Opposite a fixed hook, a network jack needs a springy catch that snaps in front of a panel's edge and lets go under a finger push of 20 N at most. With x measured from the jack's axis and depth from its front, the panel's edge is at x 11.1 and its front face at depth 8.2; the jack's metal top is at x 8.1, with a raised rest at x 8.8 from depth 10 to 12. The catch is held in a T-slot open to the rear, whose foot space is 11.4 mm wide from x 7.75 to 8.55 and starts at depth 13.9, whose neck is 10.2 mm wide, and which is shut by two stops at depth 17.1, 5.1 to 6.2 mm either side of the middle; 500,000 a year, indoors at -10 to 60 °C.

A catch that flexes at every insertion and needs no separate spring suits acetal. It is a hairpin with one section across its 10 mm width, so a simple mould parted across that width makes it.

The 0.8 mm thick foot fills the T-slot. Tabs at its sides widen it to 11.2 mm and reach depth 17.1, where the stops keep the panel's edge from pushing the latch back. The tabs are only 0.7 mm thick, from x 7.8 to 8.5: the foot's draft thins it by 4.9 x tan 0.5° = 0.04 mm a face before they start, so at 0.8 mm they would stand proud of it and catch in the mould.

The upper arm is about 1.2 mm thick. Its seat stands at x 11.5, so the panel's edge holds it 0.4 mm down and it presses back. The barb rises another 0.8 mm, to x 12.3, and must drop 1.2 mm to clear the edge. Turning 9 degrees about the bend, 9.1 mm behind, lowers it by 9.1 x sin 9° = 1.4 mm. The rounded beak then lands on the metal top. A sloping ramp lets the panel press the latch down on entry.

CAD program (OpenSCAD, mm):

```openscad
// Panel latch. A hairpin: its foot slides into the body's T-slot, its barb catches the panel's front.

$fn = 96;

DRAFT = 0.5;
PLAY = 0.05;
PANEL_FRONT = 8.2;
LATCH_Z = 5;
LATCH_SEAT = 11.5;
LATCH_TOP = 12.3;
LATCH_THICK = 1.2;
// the ramp starts 0.7 below the panel's edge, to enter the opening, and the beak lands on the body
BEAK_X = 10.2;
BEAK_DEPTH = 5.9;
BEAK_R = 0.3;
CURL_X = 9;
CURL_DEPTH = 17.3;
CURL_R = 1.25;
CURL_GAP = 0.6;
CURL_ROOT = 16.7;
// the latch's root fills its T-slot
FOOT_FROM = 14;
FOOT_Z = 5.6;
FOOT_THICK = 0.8;
FOOT_X = CURL_X - CURL_R;
FOOT_END = 17.1;  // its tabs reach the stops that shut the T-slot, so that the panel's edge cannot push the latch back

EPS = 0.01;
SLICE = 0.001;  // thickness of the end slices that a drafted hull spans

// The point at a depth on the line through a and b.
function on_line(a, b, depth) =
    [a[0] + (b[0] - a[0]) * (depth - a[1]) / (b[1] - a[1]), depth];

// The points of an arc, both ends included.
function arc(centre, r, from, to) =
    let (n = ceil(abs(to - from) * $fn / 360))
    [for (i = [0:n]) let (a = from + (to - from) * i / n) centre + r * [cos(a), sin(a)]];

// Extrudes a convex profile in x and depth; it narrows by the draft.
module drafted(from = 0, to = LATCH_Z, draft = DRAFT) {
    hull()
        for (z = [from, to - SLICE])
            translate([0, 0, z])
                linear_extrude(SLICE)
                    offset(delta = -z * tan(draft))
                        children();
}

top = CURL_X + CURL_R;
foot = FOOT_X + FOOT_THICK;
// the beak's arc ends at 190 degrees, where its corner is still convex and drafts cleanly
beak = arc([BEAK_X, BEAK_DEPTH], BEAK_R, -45, -190);
beak_end = beak[len(beak) - 1];
ramp = [[top, CURL_DEPTH], [LATCH_SEAT, PANEL_FRONT]];
throat = [LATCH_SEAT - LATCH_THICK, PANEL_FRONT - 0.6];
gap_end = [foot + CURL_GAP, CURL_ROOT];

// the curl runs on into the arm
module curl() {
    drafted()
        polygon(concat(
            [[FOOT_X, FOOT_FROM + 1]],
            arc([CURL_X, CURL_DEPTH], CURL_R, 180, -45)
        ));
}

// the foot, as far as the middle of the gap
gap_x = foot + CURL_GAP / 2;

module root() {
    drafted()
        translate([FOOT_X, FOOT_FROM])
            square([gap_x - FOOT_X, CURL_ROOT - FOOT_FROM]);
}

// the arm, from inside the curl to inside the barb, with its outer edge rounded
arm_from = CURL_DEPTH + 0.15;
arm_to = PANEL_FRONT - 0.8;
arm_width = LATCH_THICK + 0.2;  // reaches into the gap, which trims it

module arm() {
    start = on_line(ramp[0], ramp[1], arm_from);
    run = on_line(ramp[0], ramp[1], arm_to) - start;
    translate([start[0], start[1], 0])
        rotate([90, 0, atan2(run[0], -run[1])])
            linear_extrude(norm(run))
                hull() {
                    polygon([[-arm_width, 0], [0, 0], [-arm_width, LATCH_Z]]);
                    translate([
                        -(LATCH_Z - BEAK_R) * tan(DRAFT) - BEAK_R / cos(DRAFT),
                        LATCH_Z - BEAK_R
                    ])
                        circle(BEAK_R);
                }
}

// the gap between the foot and the arm widens by the draft
gap_top = arm_to - 0.4;

module gap() {
    // the slot along the foot, with its round end
    drafted(-EPS, LATCH_Z + EPS, -DRAFT)
        hull() {
            translate([gap_x, CURL_ROOT])
                circle(d = CURL_GAP);
            translate([foot, gap_top])
                square([CURL_GAP, 1]);
        }
    // the wedge along the arm
    drafted(-EPS, LATCH_Z + EPS, -DRAFT)
        polygon([
            [gap_x, gap_top],
            [gap_x, CURL_ROOT],
            gap_end,
            on_line(gap_end, throat, gap_top)
        ]);
}

// the barb with its beak
module barb() {
    drafted()
        polygon(concat(
            [[LATCH_TOP, PANEL_FRONT], [LATCH_TOP, PANEL_FRONT - 0.4]],
            beak,
            [on_line(beak_end, throat, PANEL_FRONT)]
        ));
}

// the tab is thinner than the drafted foot where it starts, so that it leaves the mould
module tab() {
    translate([FOOT_X + PLAY, FOOT_FROM + PLAY, LATCH_Z - 0.1])
        cube([FOOT_THICK - 2 * PLAY, FOOT_END - FOOT_FROM - PLAY, FOOT_Z - LATCH_Z + 0.1]);
}

// one half, in x and depth
module latch() {
    difference() {
        union() {
            curl();
            root();
            arm();
        }
        gap();
    }
    barb();
    tab();
}

// depth runs towards -y
mirror([0, 1, 0]) {
    latch();
    mirror([0, 0, 1]) latch();
}
```
